A safety scanner hangs upside down from a shelf on a vehicle, and its beam must be set level and to height after assembly. Design the piece between them; 240 a year.

The scanner is 105 mm across, weighs about 1.2 kg and takes four M5 screws from above on a 64 mm circle, at 45° to the vehicle's axes. The shelf's underside is nominally 10 mm above this piece, and the height must be adjustable by 3 mm each way. Three M6 set screws point down from the shelf on a 72 mm circle, one of them at the front. On the scanner's axis the shelf has a 6.6 mm hole, through which an M6 stud can pull upward. Once set, nothing may shift under driving shocks.

Three points define a plane, so the piece is pulled up by the central stud against the three set screws. That holds it without play. The front screw sets pitch, and the rear two, turned opposite ways, set roll. The front screw is 54 mm from the line through the rear two, so one turn of 1 mm pitch tilts the beam by about 1°.

A disc of S355, 90 mm across and 6 mm thick, is enough. It covers the 72 mm circle with 9 mm to spare and stays within the scanner's outline. It is laser-cut, drilled in a jig and zinc-plated.

The centre has an M6 thread through the full 6 mm for the stud. The set screws stand in blind seats, 6.6 mm wide and 2 mm deep with a conical bottom, so the disc cannot slide sideways under shocks.

Four 5.5 mm holes take the scanner's screws. Their heads are 5 mm high, which still fits when the gap to the shelf is at its smallest, 7 mm.

The model, in build123d:

```python
"""Levelling plate. Carries a scanner. The stud in its middle draws its three seats up against three set screws in the bracket.

The front screw sets pitch and the rear two roll, by about 1 degree a turn; all three together set the height, by 3 each way."""

from collections import namedtuple
from math import cos, dist, radians, sin
from build123d import *

SCANNER_BOLTS = 64
LEVEL_PLATE = (90, 6)
LEVEL_CIRCLE = 72
LEVEL_SEAT = 2
PITCH = {3: 0.5, 4: 0.7, 5: 0.8, 6: 1, 8: 1.25, 10: 1.5, 12: 1.75}
CLEAR = {3: 3.4, 4: 4.5, 5: 5.5, 6: 6.6, 8: 9, 10: 11, 12: 13.5}
TAP_DRILL = {3: 2.5, 4: 3.3, 5: 4.2, 6: 5, 8: 6.8, 10: 8.5, 12: 10.2}
DRILL_POINT = 0.3
UP = (0, 0, 1)
DOWN = (0, 0, -1)
RIGHT = (1, 0, 0)
BACK = (0, 1, 0)
Holes = namedtuple("Holes", "d points along depth blind tap pitch sink ream", defaults=(False, None, None, None, False))


def at_height(points, z):
    return [p if len(p) == 3 else (*p, z) for p in points]


def tapped(m, points, z, depth=None, along=DOWN, pitch=None):
    """Threaded holes from the face at z: blind to depth, or through to z = 0."""
    return Holes(m, at_height(points, z), along, depth or z, bool(depth), m, pitch or PITCH[m])


def drilled(d, points, z, depth=None, along=DOWN, blind=False, sink=None):
    return Holes(d, at_height(points, z), along, depth or z, blind, sink=sink)


def circle_of(d, count, start=45, x=0, y=0):
    return [(x + d / 2 * cos(radians(start + k * 360 / count)), y + d / 2 * sin(radians(start + k * 360 / count))) for k in range(count)]


def aim(point, way, x_dir=None):
    """A place whose z axis points that way."""
    return Location(Plane(point, x_dir=x_dir or (BACK if abs(way[0]) > 0.9 else RIGHT), z_dir=way))


def bevelled(points):
    """The corners of an outline; a third number on a corner is its chamfer."""
    out = []
    for before, here, after in zip(points[-1:] + points[:-1], points, points[1:] + points[:1]):
        for other in (before, after) if len(here) > 2 else (here,):
            f = here[2] / dist(here[:2], other[:2]) if len(here) > 2 else 0
            out.append((here[0] + (other[0] - here[0]) * f, here[1] + (other[1] - here[1]) * f))
    return out


def outline(points, plane=Plane.XY):
    """A closed sketch through the points; a third number on a corner is its radius."""
    turning = sum(a[0] * b[1] - b[0] * a[1] for a, b in zip(points, points[1:] + points[:1]))
    with BuildSketch(plane) as sketch:
        Polygon(*[p[:2] for p in (points if turning > 0 else points[::-1])], align=None)
        for radius in sorted({p[2] for p in points if len(p) > 2}):
            fillet([v for v in sketch.vertices() if any(p[2:] == (radius,) and dist((v.X, v.Y), p[:2]) < 1e-4 for p in points)], radius)
    return sketch.sketch


def section(profile):
    """The half section of a round piece, from (radius, z, chamfer) corners."""
    return outline(bevelled(profile), Plane.XZ)


def drill(*sets):
    """Cuts sets of holes into the part being built. Threads are plain, at their major diameter."""
    cutters = []
    for h in sets:
        r = h.d / 2
        mouth = [(h.sink / 2, 1), (h.sink / 2, 0), (r, r - h.sink / 2)] if h.sink else [(r, 1)]
        if h.blind and h.tap:
            core, deep = TAP_DRILL[h.tap] / 2, h.depth + 3 * h.pitch
            end = [(r, -h.depth), (core, -h.depth), (core, -deep), (0, -deep - 2 * core * DRILL_POINT)]
        else:
            end = [(r, -h.depth), (0, -h.depth - h.d * DRILL_POINT)] if h.blind else [(r, -h.depth - 0.2), (0, -h.depth - 0.2)]
        cutter = Solid.revolve(section([(0, 1), *mouth, *end]).face(), 360, Axis.Z)
        cutters += [cutter.moved(aim(p, tuple(-v for v in h.along))) for p in h.points]
    add(cutters, mode=Mode.SUBTRACT)


def plate(sketch, t, *holes):
    with BuildPart() as piece:
        extrude(sketch, t, dir=UP)
        if holes:
            drill(*holes)
    return piece.part


SCANNER_SCREW_AT, LEVEL_SCREW_AT = circle_of(SCANNER_BOLTS, 4), circle_of(LEVEL_CIRCLE, 3, 90)
LEVEL_HOLES = [tapped(6, [(0, 0)], LEVEL_PLATE[1]), drilled(CLEAR[5], SCANNER_SCREW_AT, LEVEL_PLATE[1]),
               drilled(CLEAR[6], LEVEL_SCREW_AT, LEVEL_PLATE[1], LEVEL_SEAT, blind=True)]

with BuildSketch() as sketch:
    Circle(LEVEL_PLATE[0] / 2)

result = plate(sketch.sketch, LEVEL_PLATE[1], *LEVEL_HOLES)
```
